- Turns the level push of an actuator into the upright stroke of a push rod, which moves a trim flap.
- Datum: its pivot, a fixed 12 mm pin across a 60 mm space between two plates. Pressed plastic bushes, 20 mm outside, carry it on the pin and centre it.
- Actuator: a fork with an 11 mm gap and a 12 mm pin, 80 mm below the pivot.
- Push rod: a fork with a 10.2 mm gap and a 10 mm pin, 80 mm ahead of the pivot.
- Both pins run in plain plastic bushes with 1 mm walls.
- Force 1,500 N either way; swing about 23° each way.
- Sea water. Three a year.

All three pins are parallel, so a flat bell crank does the job: two arms of 80 mm at a right angle. Equal arms pass the actuator's force on unchanged.

The narrower fork sets the thickness. Stock plate of 9.53 mm would leave 0.3 mm a side in the 10.2 mm gap; faced to 9 mm it leaves 0.6 mm, enough for a little misalignment. Stainless 316 needs no coat that the forks would rub off.

The outline is cut by laser. The three holes are cut undersize and reamed to H7, as a laser's cut is too rough and tapered to hold pressed bushes. The hub has a 22 mm radius round its 20 mm seat, and the arms taper to 15 mm radius at the actuator's 14 mm eye and 12 mm at the push rod's 12 mm eye. The weakest section runs through the hub's hole: 1,500 N × 80 mm over 2,630 mm³ is 46 MPa, well below what 316 yields at.

The part in build123d (millimetres):

```python
"""Trim lever. A bell crank: the actuator pushes its lower arm, and its forward arm lifts the push rod."""

import cmath
import math
from build123d import *

SIDES = (-1, 1)  # the two straight sides of a belt
LEVER_TIP_R = 18
LEVER_EYE = 14
LINK_EYE = 12
LINK_TIP_R = 12
LINK_T = 9
CRANK_ARM = 80
CRANK_HUB_R = 22
CRANK_SEAT = 20


def upward(edges):
    face = Face(Wire(edges))
    return face if face.normal_at().Z > 0 else -face


def belt(first, first_r, second, second_r):
    """The outline of a belt round two circles."""
    a, b = complex(*first), complex(*second)
    along = (b - a) / abs(b - a)
    left, right = (along * cmath.rect(1, s * math.acos((first_r - second_r) / abs(b - a))) for s in SIDES)
    p = [Vector(c.real, c.imag) for c in (a + first_r * left, a - first_r * along, a + first_r * right, b + second_r * right, b + second_r * along, b + second_r * left)]
    return upward([Edge.make_three_point_arc(*p[:3]), Edge.make_line(p[2], p[3]), Edge.make_three_point_arc(*p[3:]), Edge.make_line(p[5], p[0])])


with BuildPart() as lever:
    with BuildSketch(Plane.YZ):
        for tip, radius, eye in (((0, -CRANK_ARM), LEVER_TIP_R - 3, LEVER_EYE), ((-CRANK_ARM, 0), LINK_TIP_R, LINK_EYE)):
            add(belt((0, 0), CRANK_HUB_R, tip, radius))
            with Locations(tip):
                Circle(eye / 2, mode=Mode.SUBTRACT)
        Circle(CRANK_SEAT / 2, mode=Mode.SUBTRACT)
    extrude(amount=LINK_T / 2, both=True)

result = lever.part
```
